- Covers and holds a 4 mm cable on the inner side of a robot's forearm, just below the elbow.
- Datum: elbow axis and forearm centre line.
- Seat: a flat 30.6 mm from the centre line, 35.5 to 51.5 mm below the elbow, with two M3 threads at 45 mm, 10.5 mm either side of the middle. Farther down, the forearm is a 66 mm cylinder.
- The cable comes over the elbow 46 mm from the centre line and enters a plug's upright leg, 9 × 6 mm, 40 to 46 mm below the elbow, which ends 49 mm from the centre line. From the leg it runs on down to the next plug, 38 mm from the centre line. Its pull must not reach the socket.
- A second plug, 13 mm wide and 10 mm high, sits 78 mm below the elbow and reaches 41 mm from the centre line. It leaves its socket after about 6 mm and must stay in.
- The elbow's fork, with straight sides 31 mm from its middle, and its cover, 34 mm in radius, swing past above. The elbow bends from -20 to 112°.
- 100 a year, for both arms.

Two plugs have to be held and one cable covered, so a single hood does all three. It has closely shaped pockets and carries little load, which suits printing in ABS.

The upright leg sits in a pocket with 0.3 mm of play all round. A pull on the cable therefore goes into the hood and its two M3 screws, not into the socket. A 6 mm slot above the pocket lets the cable in from the elbow, and a 9 mm opening below it lets the cable out to the second plug.

Over the second plug the roof's inner face is 42.5 mm from the centre line. That leaves the plug 1.5 mm of travel, and it needs about 6 mm to come out.

The nose begins 36 mm below the elbow, 2 mm clear of the fork's cover, and its sides sweep back by 22°, as the fork's side lies when the elbow is bent by 112°. About 1.2 mm is then left between them. The body is 30 mm wide at the screws and 20 mm farther down, where its underside follows the round forearm. Being symmetrical, it fits either arm.

The model, in FreeCAD:

```python
"""Forearm duct. Runs on over the plug of the twist drive, and keeps it in."""

import math

import FreeCAD as App
import Part
from FreeCAD import Vector

CLEARANCE = {2: 2.4, 2.5: 2.9, 3: 3.4, 4: 4.5, 5: 5.5, 6: 6.6}  # ISO 273 medium
CAP_HEAD = {2: 3.8, 2.5: 4.5, 3: 5.5, 4: 7, 5: 8.5}  # ISO 4762
BOARD = 1.6  # circuit boards
HOUSING_LIP = 3  # front cap and shim, over the output bearing
BULKHEAD = 4
COVER_ROOM = 4.5  # over the board
COVER_WALL = 1.5


class Drive:
    """One size of integrated actuator."""

    def __init__(self, d, roller, gear, motor):
        self.d = d  # housing
        self.roller = roller  # crossed roller bearing: bore, outside, width
        self.gear = gear  # length of the ring gear
        self.motor = motor  # stator outside, stack, length over the windings, stator bore, rotor bore

    gear_at = property(lambda self: HOUSING_LIP + self.roller[2])
    bulkhead_at = property(lambda self: self.gear_at + self.gear)
    coil_at = property(lambda self: self.bulkhead_at + BULKHEAD + 0.5)
    board_at = property(lambda self: self.coil_at + self.motor[2] + 1)
    length = property(lambda self: self.board_at + BOARD)


SMALL = Drive(60, (25, 41, 8), 15, (50, 14, 22, 35, 26))
PLUG_PLAY = 0.3  # in the links' windows, which take the cables' pull off the boards


class Plug:
    """A plug whose body is moulded on its cables; at a drive the cable in and the cable on are spliced inside it."""

    def __init__(self, length, width, thickness, sunk=0):
        self.length = length
        self.width = width
        self.thickness = thickness
        self.sunk = sunk  # below the board's face

    middle = property(lambda self: self.sunk - self.thickness / 2)


CAN_PLUG = Plug(12, 13, 10, 4)  # its cables run along the arm
ANGLE_PLUG = Plug(17, 13, 6)  # its leg holds the cable that comes over the fork's cheek
ANGLE_LEG = 9  # width of that leg
IDLER_CHEEK = 5  # of the fork's cheek on this side, under the idler pin's sunk head
CAP = 6  # idler cap
IDLER_PIN = (14, 18, 1.5)  # shank, head, head's height
ARM_D = 66
ARM_FACE = 31  # housing face of shoulder roll and elbow drives from the arm's middle
ELBOW_NECK = 62
ARM_CAN = 72  # behind the housing face
DUCT = (2, 5.4, 11, 19)  # wall, room over a cheek, half width, half width over the yaw coil's way out
DUCT_ROOF = 44.5  # from the middle of a can
NECK_DUCT = (36, 15, 22)  # from the joint's axis, half width, sweep of its nose, which passes the fork
NECK_DUCT_SCREWS = (10.5, 45)  # from the cable, from the joint's axis
NECK_FLAT = 15  # length of its seat
DOWN = Vector(0, 0, -1)


def outline(*points):
    """A polygon's face in XY; a third number rounds that corner."""
    corners = [Vector(p[0], p[1], 0) for p in points]
    bends = []
    for i, corner in enumerate(corners):
        if len(points[i]) == 2:
            bends.append((corner,))
            continue
        r = points[i][2]
        back = (corners[i - 1] - corner).normalize()
        on = (corners[(i + 1) % len(corners)] - corner).normalize()
        angle = back.getAngle(on) / 2
        start = corner + back * (r / math.tan(angle))
        end = corner + on * (r / math.tan(angle))
        top = corner + (back + on).normalize() * (r / math.sin(angle) - r)
        bends.append((start, top, end))
    edges = []
    for i, bend in enumerate(bends):
        edges.append(Part.LineSegment(bends[i - 1][-1], bend[0]).toShape())
        if len(bend) == 3:
            edges.append(Part.Arc(*bend).toShape())
    return Part.Face(Part.Wire(edges))


def block(x, y, z):
    """A box between limits."""
    return Part.makeBox(x[1] - x[0], y[1] - y[0], z[1] - z[0], Vector(x[0], y[0], z[0]))


def counterbored(spots, m, depth, height):
    """Clearance holes below the seats of cap screws, and room for their heads above."""
    tools = []
    for spot in spots:
        tools.append(Part.makeCylinder(CLEARANCE[m] / 2, depth, spot, Vector(0, -1, 0)))
        tools.append(Part.makeCylinder(math.ceil(2 * CAP_HEAD[m] + 1) / 4, height, spot, Vector(0, 1, 0)))
    return tools


def housing_back(size, face):
    return size.length + COVER_ROOM + COVER_WALL + 0.5 + CAP - face


ARM_BACK = housing_back(SMALL, ARM_FACE) + 1 + IDLER_CHEEK + IDLER_PIN[2]  # outer face of an arm's idler cheek
NECK_SEAT = housing_back(SMALL, ARM_FACE) - CAP  # of the duct on a housing's neck


def neck_duct_screws(height=0):
    return [Vector(side * NECK_DUCT_SCREWS[0], NECK_SEAT + height, -NECK_DUCT_SCREWS[1]) for side in (1, -1)]


CHEEK_ROOF = ARM_BACK + DUCT[1] + DUCT[0]


def both_sides(*half):
    """An outline that is mirrored about the x axis."""
    return outline(*half, *[(x, -y, *r) for x, y, *r in reversed(half)])


def neck_duct(end, *roof):
    """Holds the angle plug's leg on all sides, so that the cable's pull never reaches the socket; roof: its outline (y, z) behind the leg."""
    (nose, wide, sweep), half = NECK_DUCT, DUCT[2]
    leg = SMALL.d / 2 - 1 + ANGLE_PLUG.length + PLUG_PLAY
    plan = both_sides(
        (nose, 3),
        (nose + (wide - 3) * math.tan(math.radians(sweep)), wide, 3),
        (nose + NECK_FLAT, wide, 6),
        (nose + NECK_FLAT + 9, half - 1, 6),
        (end, half - 1, 3),
    )
    plan.Placement = App.Placement(Vector(0, NECK_SEAT, 0), App.Rotation(DOWN, Vector(-1, 0, 0), Vector(0, 1, 0), "ZXY"))
    body = plan.extrude(Vector(0, CHEEK_ROOF - NECK_SEAT, 0))

    side = outline((0, 0), (CHEEK_ROOF, 0), (CHEEK_ROOF, -leg - 1.5, 3), *roof, (0, -end))
    side.Placement = App.Placement(Vector(-wide, 0, 0), App.Rotation(Vector(0, 1, 0), Vector(0, 0, 1), Vector(1, 0, 0), "ZXY"))
    body = body.common(side.extrude(Vector(2 * wide, 0, 0)))

    body = body.cut(Part.makeCylinder((ARM_D + 0.2) / 2, end, Vector(0, 0, -nose - NECK_FLAT - end)))
    body = body.cut(block((-ANGLE_LEG / 2 - PLUG_PLAY, ANGLE_LEG / 2 + PLUG_PLAY), (0, ARM_BACK + DUCT[1]), (-leg, ANGLE_PLUG.thickness + 2 * PLUG_PLAY - leg)))
    body = body.cut(block((-3, 3), (0, ARM_BACK + DUCT[1]), (-leg, 0)))
    for tool in counterbored(neck_duct_screws(4), 3, 4, 20):
        body = body.cut(tool)
    return body


middle = SMALL.length - CAN_PLUG.middle - ELBOW_NECK - ARM_CAN
half = CAN_PLUG.width / 2 + PLUG_PLAY
reach = CAN_PLUG.thickness / 2 + 1

duct = neck_duct(reach + DUCT[0] - middle, (DUCT_ROOF, -58, 8), (DUCT_ROOF, middle - reach - DUCT[0], 2))
duct = duct.cut(block((-half, half), (0, DUCT_ROOF - DUCT[0]), (middle - reach, -NECK_DUCT[0] - NECK_FLAT)))
duct = duct.cut(block((-ANGLE_LEG / 2, ANGLE_LEG / 2), (0, DUCT_ROOF - DUCT[0]), (middle, -NECK_DUCT_SCREWS[1])))

result = duct.removeSplitter()
Part.show(result)
```
